Please design the tool that drives spring clips home in a bracket. It screws into a guided cylinder's steel yoke, 12 thick, with an M8 thread right through on the working axis; the piston rod's end closes it at the back.

Measure from the yoke's front face. At the end of its 25 mm stroke, that face stands 48 from a hardened anvil. The bracket's wall, 4 thick, lies against the anvil, and the clip must end flush with the wall under the cylinder's full 295 N. Clip heads are 9 across. Anything within 13 of the axis is free; beyond that, two pins stand 8 out of the anvil.

The tip meets steel clips every cycle, and fitters change it with an open spanner. Air is dry and free of coolant. Yearly need: 24.

Length comes first. With 45 beyond the yoke, the tip would stop 3 from the anvil, so the 4 mm wall stops it 1 before the stroke ends and the clip gets the full force.

The 45 is split into a 16 mm shoulder, 20 long, that seats squarely on the yoke, and an 8 mm tip, 25 long, that stays inside the 9 mm clip head. A 1 mm chamfer leaves a 6 mm end face: 295/28.3 = 10.4 MPa. A 1 mm radius eases the step between tip and shoulder.

The M8 stud has a relief of 6.2 under the shoulder so that it screws fully home. It is 11 long, which leaves 1 to the piston rod: at 12, as thick as the yoke, it would have no clearance, and a stud 0.1 too long would meet the rod before the shoulder seats. Two flats 13 apart take the spanner.

Every main surface is round about one axis, so it is turned from O1, then hardened and ground at the tip for wear, and blackened.

CAD program (build123d, mm):

```python
"""Punch."""

from build123d import *

SIDES = (-1, 1)
PUNCH_SHOULDER = (16, 20)
PUNCH_TIP = (8, 25)
PUNCH_STUD = (8, 11)  # ends 1 short of the piston rod, so that the shoulder seats
PUNCH_RELIEF = (6.2, 2.5)
PUNCH_FLATS = 13
PUNCH_R = 1


def block(x, y, z, mode=Mode.ADD):
    """A box between the limits given for each axis."""
    with Locations((min(x), min(y), min(z))):
        Box(abs(x[1] - x[0]), abs(y[1] - y[0]), abs(z[1] - z[0]), align=Align.MIN, mode=mode)


def turned(points):
    with BuildSketch(Plane.XZ) as half:
        Polygon(*points, align=None)
    return half.sketch


(big, shoulder), (tip, reach), (stud, depth), (neck, groove) = PUNCH_SHOULDER, PUNCH_TIP, PUNCH_STUD, PUNCH_RELIEF
with BuildPart() as p:
    revolve(turned([(0, -depth), (stud / 2 - 0.8, -depth), (stud / 2, 0.8 - depth), (stud / 2, 0), (big / 2, 0), (big / 2, shoulder - 1), (big / 2 - 1, shoulder),
                    (tip / 2, shoulder), (tip / 2, shoulder + reach - 1), (tip / 2 - 1, shoulder + reach), (0, shoulder + reach)]), Axis.Z)
    fillet([e for e in p.edges().filter_by(GeomType.CIRCLE) if abs(e.radius - tip / 2) + abs(e.arc_center.Z - shoulder) < 0.01], PUNCH_R)
    with Locations((0, 0, -groove / 2)):
        Torus((neck + groove) / 2, groove / 2, mode=Mode.SUBTRACT)  # the thread's relief
    for s in SIDES:
        block((s * PUNCH_FLATS / 2, s * big), (-big, big), (shoulder / 2, shoulder), Mode.SUBTRACT)

result = p.part
```
